A rover's battery housing is a flat box, open at the rear. Design the carrier that slides in, holds the cell and charging board, and closes the end.

The room inside is 64.8 mm wide, 10.6 mm high and 135 mm deep; outside, the housing is 68 x 13 mm with 2.5 mm edge radii, and may grow 10 mm rearwards. Its 10 mm rear corners begin 3 mm forward of the opening, and two grooves 0.5 mm wide and 0.3 mm deep run round its sides, 6.5 mm apart about mid-height. Measure forward from the opening, up from the room's floor, and x from the middle, positive to the left as one looks forward. The cell is a 60 x 100 x 8 mm pouch that may swell by a tenth. The board is 60 x 20 x 1 mm, its top 3.8 mm up, with screw holes 118.5 mm forward at x = -27 and 26.5. Its lamp, at x = 13.5 and 116.8 mm forward, must show through the top. Housing screws enter from below, 3.4 mm forward at x = ±22. All four screws are 1.7 x 5 mm tapping screws. USB plugs at x = -18, 0 and 16 push the board rearwards with up to 35 N. Ten a year.

The cell needs a flat face to be taped to and free height to swell. I hang it under a 0.9 mm plate, between two 1.6 mm rails that run on the housing's floor. That leaves 9.4 mm for the 8 mm cell, so 1.4 mm remains for tape and 0.8 mm of swelling. The rails stand 61 mm apart, half a millimetre clear of the cell on each side.

It is sintered in PA12, plate down, with 0.3 mm of play at the sides and top. The plate reaches 122 mm forward, far enough for two bosses that hold the board from above. Two more bosses near the opening take the housing screws. Their 1.3 mm pilots are drilled to size. A plug's 35 N is shared evenly only from the middle: from x = -18 the nearer housing screw takes 35 x 40 / 44 = 32 N in shear.

On the plate alone, the bosses don't bear that. At the foot of a 9.4 mm boss, 32 N bends the 0.9 mm plate with 300 N mm; even if a strip 10 mm wide before and behind the boss shares it, that makes 111 MPa, and PA12 breaks at about 48 MPa. The board's bosses are 5.6 mm long and take up to 29 N, which makes 60 MPa or more. So a full-height rib 1.6 mm thick joins each housing screw's boss to the cap's end wall, and a full-height web 3 mm thick joins each of the board's bosses to the rail beside it.

The 32 N pulls at the rib's lower edge, 4.7 mm below its middle. That makes 32 / (1.6 x 9.4) = 2.1 MPa of tension and 32 x 4.7 / (1.6 x 9.4 x 9.4 / 6) = 6.4 MPa of bending, 8.5 MPa in all. The board's bosses stand up to 4 mm from their rails, so 29 N bends a web with 116 N mm, which makes 116 / (5.6 x 3 x 3 / 6) = 14 MPa. Even if the rail took this bending without the plate's help, 29 x 4.8 = 139 N mm at its middle would make 139 / (9.4 x 1.6 x 1.6 / 6) = 35 MPa, still below 48.

The rear cap repeats the housing's outline for 7 mm and is hollowed to a 1.6 mm end wall. A 3 mm hole lets the lamp shine through the plate.

The part in CadQuery (millimetres):

```python
"""Bank drawer. Two rails under a plate that carries the cell and the board, and the rear cap.

The bank is the housing with this drawer in it, 144 mm long. The origin is under its middle, with y to the rear and z up:
the housing's opening is at y = 65 and the room's floor at z = 1.2.
"""

import cadquery as cq

BANK_W = 68
BANK_L = 144
BANK_T = 13
BANK_CORNER = 10
BANK_EDGE = 2.5
BANK_WALL = 1.6
BANK_SKIN = 1.2  # above and below
BANK_FRONT = -64
FASCIA_PROUD = 0.4
BAND = 6.5  # between the two seams that run from the fascia round the sides
SEAM = (0.5, 0.3)  # wide and deep
DRAWER_CAP = 7  # the rear end, which comes out with the drawer
DRAWER_L = 122  # in front of the cap
DRAWER_T = 0.9
DRAWER_WEB = 3  # thickness of the webs between the board's bosses and the rails
DRAWER_SCREWS = [(22, 61.6), (-22, 61.6)]
PLAY = 0.3  # between printed pieces
BANK_BOARD = (60, 20, 1)
BANK_BOARD_Y = -52
BANK_BOARD_Z = 4  # above the bank's underside
BANK_BOARD_HOLES = [(-27, 6.5), (26.5, 6.5)]
CHARGE_LAMP = (13.5, 8.2)
BANK_Y = BANK_FRONT + BANK_L / 2
SLEEVE_END = BANK_L / 2 - DRAWER_CAP
DRAWER_UNDER = BANK_T - BANK_SKIN - PLAY - DRAWER_T
SCREW_PILOT = 1.3
PILOT_DEPTH = 4.5
BOSS_D = 4


def slab(x0, x1, y0, y1, z0, z1):
    middle = ((x0 + x1) / 2, (y0 + y1) / 2, (z0 + z1) / 2)
    return cq.Workplane("XY", origin=middle).box(abs(x1 - x0), abs(y1 - y0), abs(z1 - z0))


def disc(d, z0, z1, at=(0, 0)):
    return cq.Workplane("XY", origin=(*at, z0)).circle(d / 2).extrude(z1 - z0)


def rounded(wide, long, radius, z0, z1, at=(0, 0)):
    return (
        cq.Workplane("XY", origin=(*at, z0))
        .rect(wide, long)
        .extrude(z1 - z0)
        .edges("|Z")
        .fillet(radius)
    )


def bank_body():
    at = (0, FASCIA_PROUD / 2)
    long = BANK_L - FASCIA_PROUD
    body = rounded(BANK_W, long, BANK_CORNER, 0, BANK_T, at).faces("|Z").edges().fillet(BANK_EDGE)
    for z in (BANK_T / 2 - BAND / 2, BANK_T / 2 + BAND / 2):
        z0, z1 = z - SEAM[0] / 2, z + SEAM[0] / 2
        core = rounded(BANK_W - 2 * SEAM[1], long - 2 * SEAM[1], BANK_CORNER - SEAM[1], z0, z1, at)
        body = body.cut(slab(-BANK_W, BANK_W, -BANK_L, BANK_L, z0, z1).cut(core))
    return body


def bank_hollow(inset, z0, z1, front, rear):
    """A room that follows the walls at so much inside them."""
    return (
        rounded(BANK_W - 2 * inset, rear - front, BANK_CORNER - inset, z0, z1, (0, (front + rear) / 2))
        .faces("|Z")
        .edges()
        .fillet(1.2)
    )


def on_bank_board(at):
    return at[0], at[1] + BANK_BOARD_Y - BANK_Y


def drawer_pilots():
    return [(*on_bank_board(at), BANK_BOARD_Z + BANK_BOARD[2]) for at in BANK_BOARD_HOLES] + [(*at, BANK_SKIN) for at in DRAWER_SCREWS]


nose, inset = SLEEVE_END - DRAWER_L, BANK_WALL + PLAY
cap = bank_body().cut(slab(-BANK_W, BANK_W, -BANK_L, SLEEVE_END, 0, BANK_T))

rail_inside = BANK_W / 2 - inset - BANK_WALL
drawer = (
    bank_hollow(inset, BANK_SKIN, DRAWER_UNDER + DRAWER_T, -BANK_L, BANK_L)
    .intersect(slab(-BANK_W, BANK_W, nose, SLEEVE_END, 0, BANK_T))
    .faces("<Y")
    .edges()
    .chamfer(0.5)
    .cut(slab(-rail_inside, rail_inside, -BANK_L / 2, BANK_L / 2, 0, DRAWER_UNDER))
    .union(cap)
    .cut(bank_hollow(inset + BANK_WALL + 0.2, 2 * BANK_SKIN, DRAWER_UNDER - 0.2, 0, BANK_L / 2 - BANK_WALL))
)
for x, y in DRAWER_SCREWS:  # ribs from the housing screws' bosses to the cap's end wall
    drawer = drawer.union(
        slab(x - BANK_WALL / 2, x + BANK_WALL / 2, y, (BANK_L - BANK_WALL) / 2, BANK_SKIN, DRAWER_UNDER)
    )
rail = BANK_W / 2 - inset - BANK_WALL / 2
for x, y in map(on_bank_board, BANK_BOARD_HOLES):  # webs from the board's bosses to the rails
    drawer = drawer.union(
        slab(x, rail if x > 0 else -rail, y - DRAWER_WEB / 2, y + DRAWER_WEB / 2, BANK_BOARD_Z + BANK_BOARD[2], DRAWER_UNDER)
    )
for x, y, seat in drawer_pilots():
    drawer = drawer.union(disc(BOSS_D + 0.6, seat, DRAWER_UNDER, (x, y)))
    drawer = drawer.cut(disc(SCREW_PILOT, seat, seat + PILOT_DEPTH, (x, y)))
drawer = drawer.cut(disc(3, DRAWER_UNDER, BANK_T, on_bank_board(CHARGE_LAMP)))

result = drawer
```
